Two lift-off hatches, one behind the other, close the back of a drone's foam fuselage. They need a common seat. Datum: wing root leading edge, on the centreline; aft and port are positive.
- Fuselage inside: 122 mm wide at 60 aft, 96 mm at 256 aft; wall 5 mm.
- Hatch magnets, 8 × 2 mm: on the centreline at 57, 165, 179 and 245 aft. Each pair pulls 8 N.
- Hatch cones, 9 mm across at the seat: (−38, 54), (35, 166), (−22, 178), (35, 246) as port, aft.
- A camera 111 × 59 mm, centred at 125 aft, lifts out through the seat. An autopilot 50 × 38 mm at 214 aft must be in reach.
- A screwdriver reaches screws below at 20 mm either side, 53 aft.
- An antenna jack with 6.35 mm thread stands at (41, 30).
- 300 a year.

One plate for both hatches puts every magnet and cone hole in a single cut, so their positions don't depend on gluing. I choose 2 mm plywood, the thickness of the magnets, which then lie flush.

The plate runs from 20 to 256 mm aft. Its edge follows the fuselage and sits 2 mm deep in the wall. Around the openings only a 4.5 mm rail is left at each side, because the 111 mm camera needs nearly the whole width. The openings run from 64 to 158 and from 186 to 238 mm; the cross bars between and beyond them carry the magnets and cones.

Magnet holes are 8.4 mm and cone holes 9.4 mm, 0.4 mm over their parts. Two 8 mm holes let the screwdriver through, and a 6.5 mm hole takes the antenna jack. A 76 × 18 mm cut-out lies in the front bar. A laser makes all this without tooling.

CAD program (CadQuery, mm):

```python
"""Hatch rim."""

import math
import cadquery as cq

FUSELAGE = [(-270, 2, 106, 110, 108, 0.15), (-269.5, 8, 100, 116, 108, 0.15), (-268, 15, 92, 123, 107, 0.15), (-261, 26, 79, 134, 106, 0.15),
            (-245, 39, 62, 146, 105, 0.15), (-215, 52, 44, 159, 103, 0.18), (-170, 62, 27, 170, 101, 0.25), (-110, 68, 15, 176, 100, 0.38), (-40, 70, 10, 177, 100, 0.53),
            (60, 70, 10, 174, 100, 0.53), (165, 69, 10, 168, 100, 0.53), (270, 58, 17, 157, 98, 0.45), (380, 45, 30, 142, 94, 0.38),
            (480, 35, 44, 127, 89, 0.3), (560, 30, 52, 116, 85, 0.25), (640, 23, 58, 102, 81, 0.2), (678, 17, 62, 93, 78, 0.2),
            (690, 10, 69, 85, 77, 0.2)]
CROWN, BILGE = 2.2, 2.2  # fullness above and below the widest line
GROOVE_SKIN = 3
SILL = 128
NOSE_SILL = 117
CHUTE_SILL = 112
SLIP = 0.4
BROW_Y = -236
TONGUE_PLAY = 0.2
RIM_OPENINGS = {"battery": (-231, 2), "camera": (64, 158), "autopilot": (186, 238)}
MAGNETS = {"battery": ((-45.5, -195), (45.5, -195), (0, -9)), "camera": ((0, 57), (0, 165)), "autopilot": ((0, 179), (0, 245))}  # 8 N a pair
HATCH_PEGS = {"battery": ((-48, -183), (48, -183)), "camera": ((-38, 54), (35, 166)), "autopilot": ((-22, 178), (35, 246))}  # each hatch fits one way only
MAGNET_D = 8
CONE_D = 9
PLY = 2
PLATES = {"battery": (-230, 62, 77, 3), "camera": (84, 166, 45, 2), "tray": (192, 306, 78, 2), "latch": (292, 306, 96, 4), "floor": (308, 440, 58, 2),
          "nose rim": (BROW_Y + 1, 15, NOSE_SILL - 2, 2), "rim": (20, 256, SILL - 2, 2), "bar": (440, 450, CHUTE_SILL + PLY + TONGUE_PLAY, 2)}
RIM_W = 4.5
BOARD_Y = 10
BOARD_HOLES = (40, 86)
DRIVER_D = 8
ROD_ANTENNA_AT = (41, 30)


def between(rows, at):
    """The row at that place, straight between its neighbours."""
    a, b = next(((a, b) for a, b in zip(rows, rows[1:]) if at <= b[0]), rows[-2:])
    return tuple(u + (v - u) * (at - a[0]) / (b[0] - a[0]) for u, v in zip(a, b))


def corners(size, centre=(0, 0)):
    return [(centre[0] + i * size[0] / 2, centre[1] + j * size[1] / 2) for i in (-1, 1) for j in (-1, 1)]


def even(rows, count):
    """Rows at even steps on curves that pass through the given ones and never overshoot them."""
    steps = [math.hypot(b[0] - a[0], 3 * max(abs(v - u) for u, v in zip(a[1:4], b[1:4]))) for a, b in zip(rows, rows[1:])]
    rates = [[(v - u) / h for u, v in zip(a, b)] for a, b, h in zip(rows, rows[1:], steps)]
    slopes = [rates[0], *([2 * p * q / (p + q) if p * q > 0 else 0 for p, q in zip(a, b)] for a, b in zip(rates, rates[1:])), rates[-1]]
    out = []
    for i in range(count):
        s, k = i * sum(steps) / (count - 1), 0
        while k < len(steps) - 1 and s > steps[k]:
            s, k = s - steps[k], k + 1
        t, h = s / steps[k], steps[k]
        out.append(tuple((1 + 2 * t) * (1 - t) ** 2 * a + t * (1 - t) ** 2 * h * p + t * t * (3 - 2 * t) * b + t * t * (t - 1) * h * q
                         for a, b, p, q in zip(rows[k], rows[k + 1], slopes[k], slopes[k + 1])))
    return out


def both_sides(points):
    return points + [(-x, z) for x, z in points[::-1] if x]


FAIR_LINES = even(FUSELAGE, 400)


def hull_row(y, wall=0):
    """The fuselage's row at y, that far under the skin."""
    a, row, b = (between(FAIR_LINES, y + k) for k in (-1, 0, 1))
    half, keel, spine = (row[i] + way * wall * math.hypot(1, (b[i] - a[i]) / 2) for i, way in ((1, -1), (2, 1), (3, -1)))
    return y, half, keel, spine, *row[4:]


def half_width(y, z, wall):
    _, half, keel, spine, mid, flat = hull_row(y, wall)
    if z >= mid:
        return half * (1 - ((z - mid) / (spine - mid)) ** CROWN) ** (1 / CROWN)
    return half * (flat + (1 - flat) * (1 - ((mid - z) / (mid - keel)) ** BILGE) ** (1 / BILGE))


def plate_edge(plate, inset=0, y0=None, y1=None):
    """A plate's edge follows the skin and lies in a groove of the wall."""
    start, end, z, t = PLATES[plate]
    y0, y1 = start if y0 is None else y0, end if y1 is None else y1
    count = max(round((y1 - y0) / 14), 1)
    return [(min(half_width(y, h, GROOVE_SKIN) for h in (z, z + t)) - inset, y) for y in (y0 + (y1 - y0) * k / count for k in range(count + 1))]


def plate_outline(plate, inset=0, y0=None, y1=None):
    return both_sides(plate_edge(plate, inset, y0, y1))


def rim(plate, hatches):
    """A frame under these hatches, with their magnets, peg holes, and driver holes over the board's screws."""
    part = cq.Workplane("XY").polyline(plate_outline(plate)).close().extrude(PLY)
    for name in hatches:
        opening = cq.Workplane("XY").polyline(plate_outline(plate, RIM_W, *RIM_OPENINGS[name])).close().extrude(PLY)
        magnets = cq.Workplane("XY").pushPoints(MAGNETS[name]).circle((MAGNET_D + SLIP) / 2).extrude(PLY)
        pegs = cq.Workplane("XY").pushPoints(HATCH_PEGS[name]).circle((CONE_D + SLIP) / 2).extrude(PLY)
        part = part.cut(opening).cut(magnets).cut(pegs)
    drivers = cq.Workplane("XY").pushPoints(corners(BOARD_HOLES, (0, BOARD_Y))).circle(DRIVER_D / 2).extrude(PLY)
    return part.cut(drivers)


window = (
    cq.Workplane("XY", origin=(-10, PLATES["rim"][0] + 15, 0))
    .rect(76, 18)
    .extrude(PLY)
    .edges("|Z")
    .fillet(6)
)
antenna = cq.Workplane("XY").moveTo(*ROD_ANTENNA_AT).circle(3.25).extrude(PLY)

result = rim("rim", ["camera", "autopilot"]).cut(window).cut(antenna)
```
